Each end of a clear pressure tube needs a ring that seals into the tube and carries a flat cover. Two are wanted a year. The datum is the face under the cover; lengths run from there toward the tube.

- Cover: 171 mm across, held by ten M3 screws on a 162 mm circle that reach 8 mm past the face. It comes off for service.
- Tube: end at 10 mm, bored to 155 mm for a depth of 24 mm, with its mouth flared to 158 mm over the first 4 mm.
- Electronics 137.4 mm across must slide through.
- Parts outside leave 176.6 mm of room, and their lip of 172 mm bore must catch the ring and keep it in the tube.
- Sea water at 10 m (0.1 MPa) outside, dry inside, with no leak.

I turn it from 6061-T6 hollow bar and anodise it: sealing faces want a lathe's round tool marks, and the sea wants the coating. The threads follow on the mill, before the coating, so that they get it too.

A collar 176 mm across and 10 mm thick fills the space ahead of the tube, so the outer lip catches 2 mm of it. The spigot is 154.8 mm across and 22 mm long. Its two grooves start 5.2 mm in, past the tube's flare. Their root of 149.4 mm leaves 2.8 mm for a 3.5 mm cord, a squeeze of 20%. There are two rings, so that one still seals if the other is damaged.

The face groove is 2 mm deep for a 2.5 mm cord, again 20%. It lies inside the screw circle, so the ten threads can run right through the collar without opening a leak. The 138 mm bore passes the electronics.

CAD program (FreeCAD, mm):

```python
"""Flange. Two radial seals on its spigot and one in its face; z = 0 on that face, and the tube lies toward -z."""

import math
import FreeCAD as App
import Part
from FreeCAD import Vector

PORT_D = 171
PORT_SCREWS, PORT_PCD = 10, 162
COLLAR_D, COLLAR_T, SPIGOT_L, SPIGOT_D, FLANGE_BORE = 176, 10, 22, 154.8, 138
SEAL_ROOT = 149.4
SEAL_GROOVE = 4.6
SEAL_AT = (7.5, 15.5)
FACE_CORD, FACE_BORE, FACE_GROOVE, FACE_DEPTH = 2.5, 143, 3.3, 2
Z = Vector(0, 0, 1)


def polar(r, angle):
    return r * math.cos(math.radians(angle)), r * math.sin(math.radians(angle))


def turned(points):
    """A section of (radius, z), turned about z."""
    section = [Vector(r, 0, z) for r, z in points]
    return Part.Face(Part.makePolygon(section + section[:1])).revolve(Vector(0, 0, 0), Z, 360)


def ring(outer, inner, z, height):
    """A ring of two radii that stands on z."""
    base = Vector(0, 0, z)
    return Part.makeCylinder(outer, height, base).cut(Part.makeCylinder(inner, height, base))


def drill(seats, d, depth):
    return [Part.makeCylinder(d / 2, depth, seat, -Z) for seat in seats]


def ring_seats(z, pcd, count, start=90):
    return [Vector(*polar(pcd / 2, start + 360 * k / count), z) for k in range(count)]


RIM_SEATS = ring_seats(0, PORT_PCD, PORT_SCREWS)
SPIGOT_LEAD_IN = (0.6, 2)

bore, spigot, end, (flare, length) = FLANGE_BORE / 2, SPIGOT_D / 2, -COLLAR_T - SPIGOT_L, SPIGOT_LEAD_IN
flange = turned([(bore + 0.5, 0), (COLLAR_D / 2, 0), (COLLAR_D / 2, -COLLAR_T), (spigot, -COLLAR_T),
                 (spigot, end + length), (spigot - flare, end), (bore + 1, end), (bore, end + 1), (bore, -0.5)])
for z in (-COLLAR_T - at for at in SEAL_AT):
    flange = flange.cut(ring(PORT_D, SEAL_ROOT / 2, z - SEAL_GROOVE / 2, SEAL_GROOVE))
flange = flange.cut(ring((FACE_BORE + FACE_CORD + FACE_GROOVE) / 2, (FACE_BORE + FACE_CORD - FACE_GROOVE) / 2,
                         -FACE_DEPTH, FACE_DEPTH))
for hole in drill(RIM_SEATS, 3, COLLAR_T):
    flange = flange.cut(hole)

result = flange
Part.show(result)
```
